I need the upper vacuum housing of a benchtop turbomolecular pump. It carries the customer's chamber and clamps the stator stack. Heights are from the pump body's joint face.

- Inlet: KF40, face at 84 mm.
- Body spigot: 77.9 mm across, up to 6 mm, with a 2 mm O-ring in a groove of 74.9 mm.
- Stator stack: 72.9 mm across, top at 59.3 mm; press only outside 67 mm.
- Four M4 screws on a 65 mm square rise through the joint to 8 mm and supply the squeeze.
- Inlet screen: rests at 70 mm and springs against a 39 mm bore.
- Two plugs with 8 mm stubs, 90° apart, seat 45 mm from the axis: M16 x 1.5 at 14 mm and G1/8 at 19 mm, each on a 2 mm O-ring.
- Rotor inside the stack: aluminium, 67 mm across, 90,000 rpm. If it bursts, its pieces must stay in.

Design loads: chamber 100 N, air pressure 140 N. Expect 1e-7 mbar and 80 °C. Yearly need: 1,500.

One housing has to seal, centre and clamp, so its bores and shoulder must share an axis. It is turned from 6061-T6, then milled for the flats and ports.

- **Clamping:** a shoulder at 59.3 mm meets the stack, and the skirt stops 0.5 mm above the joint. The screws therefore squeeze the stack and not the joint.
- **Seal:** the 78 mm bore leaves the O-ring (78 − 74.9)/2 = 1.55 mm, a squeeze of 22%. A tapered mouth leads it in.
- **Neck:** 42 mm outside and 39 mm inside, so 191 mm² of metal. 240 N gives 1.3 MPa.
- **Foot and barrel:** 90 mm across flats, with rounded corners that give the M4 threads their metal. This section runs up past the shoulder, which leaves 8.5 mm of wall between the flats and the stack's bore.
- **Ports:** the flats stand 8.5 mm outside the 73 mm bore, so an 8 mm stub stays clear of the stack. Counterbores 1.5 mm deep squeeze the port O-rings by 25%.
- **Burst:** at 90,000 rpm the rotor stores ½ × 7.6e-5 kg m² × (9,425 rad/s)² = 3.4 kJ. 6061-T6 that yields at 276 MPa and stretches by 10% takes up 27.6 J/cm³. Around the rotor's 54 mm of height, a 3 mm wall is 38.7 cm³ and takes up 1.1 kJ, a third of what is stored. The 8.5 mm wall is 117.5 cm³ and takes up 3.2 kJ, which leaves 0.2 kJ to the stator stack. The sum spreads the blow evenly, and flying pieces don't, so the wall is not yet shown to hold them: burst a rotor in this housing before any is sold.

CAD program (build123d, mm):

```python
"""Envelope. Heights run from the pump body's underside, 85 below its joint face."""

from math import radians, tan
from build123d import *

UP = (0, 0, 1)
LEFT = (-1, 0, 0)
BACK = (0, 1, 0)
FRONT = (0, -1, 0)
LOW = Align.CENTER, Align.CENTER, Align.MIN
G_EIGHTH = 9.73
PITCH = {2: 0.4, 3: 0.5, 4: 0.7, 5: 0.8, 6: 1, 8: 1.25, G_EIGHTH: 0.907, 10: 1.5, 16: 1.5, 24: 1.5}
PORT, PORT_L, SEAT_D, SEAT_H = 16, 21, 21.5, 1.5  # the larger port is M16 x 1.5, with its O-ring in a counterbore
TAPPED = {2: 3, 3: 5.5, 4: 10, 5: 13.5, 6: 14.5}  # depths of thread
BODY_R = 52
FLAT = 45
JOINT = 85
SPIGOT_R = 39
RIM = 91
INLET_Z, NECK_R, STACK_R, WALL_R, SCREEN_Z = 169, 21, 36.5, 34, 155
THROAT_R = 19.5
SIDE_PORT_Z = 99
VENT_Z = 104
VENT_SEAT = 13.5
ENVELOPE_SCREWS = [(x, y) for x in (-32.5, 32.5) for y in (-32.5, 32.5)]
DIMPLES, DIMPLE = [(x, -FLAT, 88) for x in (-18, -6, 6, 18)], (2, 1.5)
LOW_HUB = 24
HIGH_HUB = 15
ROW_GAP = 0.6
LOW_PITCH = 4.8
HIGH_PITCH = 8
ROWS = [(107.8 + k * LOW_PITCH, 2, 20, LOW_HUB) for k in range(4)] + [(128.6 + k * HIGH_PITCH, 3.6, 40, HIGH_HUB) for k in range(2)]  # underside, height, blade angle, hub
ROTOR_TOP = ROWS[-1][0] + ROWS[-1][1]
CARRIER_Z = ROTOR_TOP + ROW_GAP
CARRIER_T = 3.5
STACK_TOP = CARRIER_Z + CARRIER_T
SKIRT = JOINT + 0.5  # the envelope stops short of the body, so that its screws squeeze the stator stack
ENVELOPE_MOUTH = [(20.6, INLET_Z), (20.6, INLET_Z - 2.5), (THROAT_R, INLET_Z - 2.5), (THROAT_R, SCREEN_Z), (THROAT_R - 0.6, SCREEN_Z)]
ENVELOPE_BORE = [(SPIGOT_R + 0.5, SKIRT), (SPIGOT_R, SKIRT + 1.2), (SPIGOT_R, RIM + 0.5), (STACK_R + 1, RIM + 0.5), (STACK_R, RIM + 3.5), (STACK_R, STACK_TOP), (WALL_R, STACK_TOP),
                 (THROAT_R - 0.6, SCREEN_Z - 1.5)]


def half(points):
    """Half a section, (radius, height), to revolve."""
    return Face(Wire.make_polygon([(r, 0, z) for r, z in points]))


def rod(start, direction, d, length, mode=Mode.ADD):
    add(Solid.make_cylinder(d / 2, length, Plane(start, z_dir=direction)), mode=mode)


def drill(places, direction, d, depth):
    for place in places:
        rod(place, direction, d, depth, Mode.SUBTRACT)


def tap(places, direction, m, depth=None):
    depth = depth or TAPPED[m]
    drill(places, direction, m, depth)
    drill(places, direction, m - PITCH[m], depth + 2 * PITCH[m])


def kf_rim(d, neck, z):
    """The outside of an ISO 2861 flange whose face is at z: 3 at the rim, 15 degrees behind."""
    return [(neck, z - 3 - (d / 2 - neck) * tan(radians(15))), (d / 2, z - 3), (d / 2, z)]


ENVELOPE_OUTSIDE = [(BODY_R, SKIRT), (BODY_R, 145), (NECK_R, 157), *kf_rim(55, NECK_R, INLET_Z)]  # KF40 inlet; the foot runs up past the shoulder, as a thick wall against a burst rotor


def port(place, direction, depth=PORT_L, m=PORT, seat=SEAT_D):
    drill([place], direction, seat, SEAT_H)
    drill([place], direction, m, depth)


with BuildPart() as envelope:
    revolve(half(ENVELOPE_OUTSIDE + ENVELOPE_MOUTH + ENVELOPE_BORE[::-1]), Axis.Z)
    Box(2 * FLAT, 2 * FLAT, INLET_Z, align=LOW, mode=Mode.INTERSECT)
    port((FLAT, 0, SIDE_PORT_Z), LEFT, FLAT - STACK_R + 2)
    port((0, FLAT, VENT_Z), FRONT, FLAT - STACK_R + 2, G_EIGHTH, VENT_SEAT)
    drill(DIMPLES, BACK, *DIMPLE)
    tap([(*p, SKIRT) for p in ENVELOPE_SCREWS], UP, 4)

result = envelope.part
```
